Design the bearing carrier under a launcher's swivelling chassis; 3,000 a year, dry indoor use.

Datum: the spindle axis at the underside of the 2 mm chassis sheet, z up, y to the rear. Three parallel vertical bearings:
- y = 0: two bronze bushes 10 × 14 × 15 mm on the fixed spindle. Its 14 mm collar supports them at z = -11; a retained arm lies above z = 19.3.
- y = 41: a rocking lever's 9.95 mm journal. The lever's shoulder is at z = -11.1, its washer at z = 2.
- y = 69: two bronze bushes 6 × 10 × 8 mm. A gear turns above z = 7 and a cam below z = -11.2.

The sheet has openings of 19.3, 15.3 and 15.3 mm there, and 3.9 mm holes at (±15, 0), (0, -15), (0, 27) and (0, 55).

The spindle bearing carries 2.3 kg and 1.5 N m of rocking. A stall at the widest sweep puts about 410 N sideways on the lever for 2 s, at z = -18.

All three axes have to stay parallel and at fixed distances, so one piece holds all three seats. Glass-filled nylon is stiff enough, and moulding gives the tubes, ribs and screw bosses in one shot.

The spindle tube runs from z = -11 to 19, exactly the length of two 15 mm bushes. Their middles are 15 mm apart, so 1.5 N m becomes 100 N on each, or 0.7 MPa on the bronze. The lever's bore is 12.8 mm long; 410 N acting 13 mm below its middle gives about 23 MPa at the lower edge.

A moulded bore is tapered and shrinks unevenly, so the seats are moulded small and reamed: 13.9 and 9.93 mm for pressed bushes, 10 mm for the journal.

The body is an open tray with a 2.5 mm floor and a rib along the middle, which avoids thick sections. The tubes have 2.4 to 2.6 mm of wall and enter the sheet's openings. Five blind bosses take 3.5 mm thread-forming screws from above.

CAD program (CadQuery, mm):

```python
"""Sweep hub. Carries the three bearings under the chassis: spindle, sweep lever and stirrer shaft. Their seats are moulded small by stock, and reamed; with stock = 0 they are drawn as reamed."""

from math import sqrt
import cadquery as cq

WALL = 2.5
DRAFT = 1
RIB_DRAFT = 0.6
LEAD_IN = 0.5
PILOT_35 = 2.8
HUB_R, HUB_DEPTH, HUB_TUBE, HUB_UP = 20, 11, 19, 19
HUB_SCREWS = [(-15, 0), (15, 0), (0, -15), (0, 27), (0, 55)]
LEVER_Y = 41
LEVER_JOURNAL = 10
LEVER_TUBE = 15
DECK_Z = 213
SHEET = 2
SHAFT_Y = 69
SHAFT_TUBE = 15
GEAR_Z = 220


def lead_in(d, y, z, way):
    """A chamfer at the mouth z of a bore that runs toward way."""
    r, depth = d / 2 + LEAD_IN, LEAD_IN + 0.2
    return cq.Solid.makeCone(r, r - depth, depth, cq.Vector(0, y, z), cq.Vector(0, 0, way))


def hub_plan(grow):
    """A disc and an arm, blended by arcs of radius 8 - grow about (+-neck_x, neck_y)."""
    r, arm = HUB_R + grow, 12 + grow
    neck_x = 12 + 8
    neck_y = sqrt((HUB_R + 8) ** 2 - neck_x**2)
    x, y = neck_x * r / (HUB_R + 8), neck_y * r / (HUB_R + 8)
    return (
        cq.Workplane("XY")
        .moveTo(arm, neck_y)
        .lineTo(arm, SHAFT_Y)
        .threePointArc((0, SHAFT_Y + arm), (-arm, SHAFT_Y))
        .lineTo(-arm, neck_y)
        .tangentArcPoint((-x, y), relative=False)
        .threePointArc((0, -r), (x, y))
        .tangentArcPoint((arm, neck_y), relative=False)
        .close()
    )


HUB_SEATS, HUB_TOPS = [(13.9, 0), (LEVER_JOURNAL, LEVER_Y), (9.93, SHAFT_Y)], (HUB_UP, SHEET - 0.2, GEAR_Z - DECK_Z - 0.15)
stock = 0

floor = WALL - HUB_DEPTH
hub = hub_plan(0).extrude(-HUB_DEPTH, taper=DRAFT).faces("<Z").edges().fillet(2.5)
hub = hub.cut(hub_plan(-WALL).extrude(floor, taper=DRAFT))

inside = cq.Workplane("XY", origin=(0, 0, floor))
hub = hub.union(inside.center(0, SHAFT_Y / 2).rect(1.5, SHAFT_Y).extrude(-floor, taper=DRAFT))
for d, top, (_, y) in zip((HUB_TUBE, LEVER_TUBE, SHAFT_TUBE), HUB_TOPS, HUB_SEATS):
    tube = (
        cq.Workplane("XY", origin=(0, y, floor))
        .circle((d + 0.2) / 2)
        .extrude(top - floor, taper=RIB_DRAFT)
    )
    hub = hub.union(tube)

hub = hub.union(inside.pushPoints(HUB_SCREWS).circle(7 / 2).extrude(-floor, taper=RIB_DRAFT))
hub = hub.cut(
    cq.Workplane("XY")
    .pushPoints(HUB_SCREWS)
    .circle(PILOT_35 / 2)
    .extrude(floor - 0.5, taper=RIB_DRAFT)
)

for (d, y), top in zip(HUB_SEATS, HUB_TOPS):
    bore = (
        cq.Workplane("XY", origin=(0, y, -HUB_DEPTH))
        .circle((d - stock) / 2)
        .extrude(top + HUB_DEPTH, taper=RIB_DRAFT if stock else 0)
    )
    hub = hub.cut(bore)
    hub = hub.cut(lead_in(d, y, -HUB_DEPTH, 1))
    hub = hub.cut(lead_in(d - 0.3, y, top, -1))

result = hub
```
